- Sheet of a servo motor's rotor core. Two packs, each 40 mm long, carry one row of magnets each.
- Shaft: seat 42.05 mm in diameter, with a keyway 8 mm wide whose floor lies 18 mm from the axis.
- Magnets: eight a row, 33 mm wide with flat backs, 42.5 mm from the axis. They need a side stop while the glue sets.
- The second row must stand 7.5° round from the first, on the same keyway.
- A band of 48 mm inner radius goes over the magnets. Nothing else may touch it from below.
- Torque: 50 N m peak over both packs. Field frequency 213 Hz at full speed.
- 480,000 a year, at 160 per motor.

At 480,000 a year the sheet is stamped, from 0.5 mm M400-50A that comes with bonding varnish. The keyed bore is punched first, then the outline.

The outline is an octagon whose flats seat the magnets. Between each two flats stands a rib 1.6 mm wide. It leaves a seat of about 33.5 mm for a 33 mm magnet, and ends at a radius of 46.8 mm, 1.2 mm below the band.

The poles stand 3.75° off the key. Turned over, the same sheet puts them 3.75° to the other side, so one die makes both rows with 7.5° between them.

The bore is 42 mm, 0.05 mm tight on the shaft. A tab in it, 7.8 mm wide, sets the angle in the keyway and stays 0.5 mm off its floor, so the fit alone centres the sheet.

CAD program (FreeCAD, mm):

```python
"""Rotor lamination."""

import math
import FreeCAD as App
import Part
from FreeCAD import Vector

SHEET = 0.5
STATOR_BORE = 98
POLES, SKEW, AIR_GAP, BAND_T = 8, 7.5, 0.7, 0.3
MAGNET_TOP = STATOR_BORE / 2 - AIR_GAP - BAND_T
MAGNET_T = 5.5
CORE_FLAT = MAGNET_TOP - MAGNET_T
POLE_RIB_W, POLE_RIB_TOP = 1.6, 46.8
CORE_SEAT_D = 42
CORE_KEY_W = 8
CORE_KEY_DEPTH = 3


def turn(point, angle):
    """The point (x, y), turned about the axis."""
    c, s = math.cos(math.radians(angle)), math.sin(math.radians(angle))
    return (point[0] * c - point[1] * s, point[0] * s + point[1] * c)


def rotor_sheet_corners():
    """An octagon with a rib between each two magnets; the poles stand half the skew off the key."""
    x = (CORE_FLAT - POLE_RIB_W / 2 * math.sin(math.pi / POLES)) / math.cos(math.pi / POLES)
    rib = [(x, -POLE_RIB_W / 2), (POLE_RIB_TOP, -POLE_RIB_W / 2), (POLE_RIB_TOP, POLE_RIB_W / 2), (x, POLE_RIB_W / 2)]
    return [turn(p, 360 / POLES * (k + 0.5) + SKEW / 2) for k in range(POLES) for p in rib]


CORE_TAB = (CORE_SEAT_D / 2 - CORE_KEY_DEPTH + 0.5, CORE_KEY_W - 0.2)  # tip of the sheet's own key, and its width


def rotor_sheet_outline():
    r = CORE_SEAT_D / 2
    tip, w = CORE_TAB[0], CORE_TAB[1] / 2
    root = math.sqrt(r**2 - w**2)
    f = 1.5  # corner radius at the tip of the key
    m = f * (1 - math.sqrt(0.5))
    edges = [
        Part.Arc(Vector(root, w, 0), Vector(-r, 0, 0), Vector(root, -w, 0)),
        Part.LineSegment(Vector(root, -w, 0), Vector(tip + f, -w, 0)),
        Part.Arc(Vector(tip + f, -w, 0), Vector(tip + m, -w + m, 0), Vector(tip, -w + f, 0)),
        Part.LineSegment(Vector(tip, -w + f, 0), Vector(tip, w - f, 0)),
        Part.Arc(Vector(tip, w - f, 0), Vector(tip + m, w - m, 0), Vector(tip + f, w, 0)),
        Part.LineSegment(Vector(tip + f, w, 0), Vector(root, w, 0)),
    ]
    return Part.Face(Part.Wire([e.toShape() for e in edges]))


corners = [Vector(x, y, 0) for x, y in rotor_sheet_corners()]
sheet = Part.Face(Part.makePolygon(corners + corners[:1])).extrude(Vector(0, 0, SHEET))
sheet = sheet.cut(rotor_sheet_outline().extrude(Vector(0, 0, SHEET)))

result = sheet
Part.show(result)
```
